Design the pressure hull of a tilting camera for an underwater vehicle that works at 305 m, or 3.1 MPa. Distances run back from the centre of its glass dome.

- The dome's flange, 57 mm inside and 69 outside, lies on the hull at 3 mm. It seals on an O-ring of 61.5 x 1.5 mm.
- A retaining ring, 80 mm across, holds the dome with eight M2 screws on a 74.6 mm circle.
- The rear cap seats at 108 mm. Its spigot is 61 mm across and 7 long with a radial O-ring, and four M3 screws lie on a 72 mm circle.
- The camera's mechanism, 55.2 mm across at most, slides in from the rear through the same 61 mm, and its front end reaches into the dome.
- Two saddles with 68 mm bores, each 12 mm wide and closed by a strap over the hull, start at 12.2 and 86.8 mm. They must also keep the hull from sliding.
- Fresh and sea water; 250 a year.

At 3.1 MPa a round barrel is the light answer. The saddles allow 68 mm outside and the cap's spigot needs 61 mm inside, which leaves a 3.5 mm wall: 3.1 x 34 / 3.5 = 30 MPa, far below the yield of aluminium 6061-T6. I turn it from thick tube, which wastes less than bar, and anodise it.

A flange at each end, 80 mm across and 9 mm thick, takes the screws. The flanges stand 0.2 mm outside the saddles, so they also stop the hull from sliding either way.

At the front, the bore narrows to 57 mm for 6 mm, which the mechanism still passes with 0.9 mm a side. This gives the dome a land inside its seal; with the full 61 mm bore, the seal groove would break through. The sea presses the glass down with 3,117 mm² x 3.1 = 9.7 kN, which the lands on both sides of the groove carry at about 13 MPa.

The groove is 1.15 mm deep for a 1.5 mm cord, a squeeze of 23%. The rear edge is chamfered to lead in the cap's O-ring.

The model, in CadQuery:

```python
"""Camera hull. The origin is the dome's centre and z points forward, so distances back from the dome are negative z."""

import math
import cadquery as cq

CAMERA_R = 40
HULL_R = 34
HULL_BORE = 30.5
DOME_INSIDE = 28.5
HULL_Z = (-3, -108)
HULL_FLANGE = 9
DOME_SCREW_R = 37.3
CAMERA_SCREW_R = 36
DOME_SEAL_R = 31.5
PITCH = {2: 0.4, 2.5: 0.45, 3: 0.5, 4: 0.7, 5: 0.8, 6: 1, 8: 1, 10: 1, 12: 1}  # M8 to M12 are fine threads


def holes(points, z, d, depth):
    """Cutters for holes from height z; a negative depth goes down."""
    return cq.Workplane("XY", origin=(0, 0, z)).pushPoints(points).circle(d / 2).extrude(depth)


def tapped(points, z, d, depth):
    """A thread going down from z, and the tap drill's hole three pitches deeper."""
    return holes(points, z, d, -depth).union(holes(points, z, d - PITCH[d], -(depth + 3 * PITCH[d])))


def polar(radius, angle):
    return radius * math.cos(math.radians(angle)), radius * math.sin(math.radians(angle))


def circle_of(radius, count, start=0):
    return [polar(radius, start + 360 * k / count) for k in range(count)]


DOME_SCREWS, CAMERA_SCREWS = circle_of(DOME_SCREW_R, 8, 22.5), circle_of(CAMERA_SCREW_R, 4, 45)
INNER, OUTER = cq.selectors.RadiusNthSelector(0), cq.selectors.RadiusNthSelector(-1)

front, rear = HULL_Z
part = (
    cq.Workplane("XZ")
    .polyline([
        (DOME_INSIDE, front), (CAMERA_R, front),
        (CAMERA_R, front - HULL_FLANGE), (HULL_R, front - HULL_FLANGE),
        (HULL_R, rear + HULL_FLANGE), (CAMERA_R, rear + HULL_FLANGE),
        (CAMERA_R, rear), (HULL_BORE, rear),
        (HULL_BORE, front - 6), (DOME_INSIDE, front - 6),
    ])
    .close()
    .revolve(360, (0, 0, 0), (0, 1, 0))
)
part = part.faces(">Z").edges(INNER).chamfer(0.3)
part = part.faces(">Z").edges(OUTER).chamfer(0.4)
part = part.faces("<Z").edges(OUTER).chamfer(0.4)
part = part.faces("<Z").edges(INNER).chamfer(0.8)

seal_groove = (
    cq.Workplane("XY", origin=(0, 0, front))
    .circle(DOME_SEAL_R + 1.05)
    .circle(DOME_SEAL_R - 1.05)
    .extrude(-1.15)
)
part = part.cut(seal_groove)
part = part.cut(tapped(DOME_SCREWS, front, 2, 5.4))
part = part.cut(holes(CAMERA_SCREWS, rear, 3, HULL_FLANGE))

result = part
```
